- Takes 5 W from a processor in a closed, fanless steel case; 2,000 a year.
- Datum: middle of the chip in plan; top of the case floor, z = 0; mm.
- Chip: 21 × 21, top at z 8.3. A soft pad, 6 W/mK, is squeezed to 1.5 on it.
- Circuit board: top z 6.1, rear edge y 28 as far as x 31; beyond that the board runs on to the rear. Two screw heads on it, at (−27, 21) and (26, 21), reach z 8.5.
- Floor: steel, free from y 28 to 49.5. Two M4 studs at x ±18, y 40, standing 8.5 high; each takes a 0.8 washer and a 3.2 nut.
- A plug stands on the board at x −34 and beyond.
- Cover: underside z 41.3.
- Air inside about 75 °C, floor about 69 °C.

The floor is cooler than the air, so the heat should go both ways: through fins into the air and through metal into the floor. An extrusion in aluminium 6063-T6 gives fins, base, leg and foot in one section. It is sawn to 60 mm, drilled and black anodised.

The base is 4 mm thick, with its underside at z = 9.8: chip plus squeezed pad. That clears the screw heads by 1.3 mm. The leg drops 1 mm behind the board's edge to a 14 mm foot with two 4.5 mm holes for the studs.

From chip to foot is about 42 mm of metal, 60 × 4 mm in section: 0.042 / (200 × 0.06 × 0.004) = 0.9 K/W, or under 5 K at 5 W.

Seven fins, 2 mm thick and 22 mm high, stand 6 mm apart for slow air. Their tips stay 5.5 mm below the cover.

CAD program (FreeCAD, mm):

```python
"""Heat sink. Its origin is the middle of the chip in plan and the underside of the base, 9.8 above the top of the case floor.
DECK and SINK_Z count from the floor's underside."""

import FreeCAD as App
import Part
from FreeCAD import Vector

TRAY_T = 1.5
STANDOFF_H, PCB = 6, 1.6
DECK = STANDOFF_H + PCB  # top of the boards
MAIN_DEPTH = 146
CPU_AT = (4, 118)
CPU_H = 2.2
PAD_GAP = 1.5
SINK_L, SINK_T, SINK_FRONT, FOOT_W, FINS, FIN_T, FIN_PITCH, FIN_H = 60, 4, -21, 14, 7, 2, 8, 22
SINK_Z, SINK_LEG = DECK + CPU_H + PAD_GAP, MAIN_DEPTH + 1 - CPU_AT[1]
FOOT_Z, FOOT_HOLE = TRAY_T - SINK_Z, 4.5
FOOT_HOLES = [(x, SINK_LEG + SINK_T + FOOT_W / 2) for x in (-18, 18)]


def sink_outline():
    """The extrusion's section: base, leg, foot, then the fins from the rear."""
    back, toe = SINK_LEG + SINK_T, SINK_LEG + SINK_T + FOOT_W
    fins = [(SINK_FRONT + FIN_PITCH * i + y, SINK_T + z) for i in reversed(range(FINS)) for y, z in ((FIN_T, 0), (FIN_T, FIN_H), (0, FIN_H), (0, 0))]
    return [(SINK_FRONT, 0), (SINK_LEG, 0), (SINK_LEG, FOOT_Z), (toe, FOOT_Z), (toe, FOOT_Z + SINK_T), (back, FOOT_Z + SINK_T), (back, SINK_T), *fins[:-1]]


holes = [Part.makeCylinder(FOOT_HOLE / 2, -FOOT_Z, Vector(x, y, FOOT_Z)) for x, y in FOOT_HOLES]

points = [Vector(-SINK_L / 2, y, z) for y, z in sink_outline()]
section = Part.Face(Part.makePolygon(points + points[:1]))
sink = section.extrude(Vector(SINK_L, 0, 0)).cut(holes)

result = sink
Part.show(result)
```
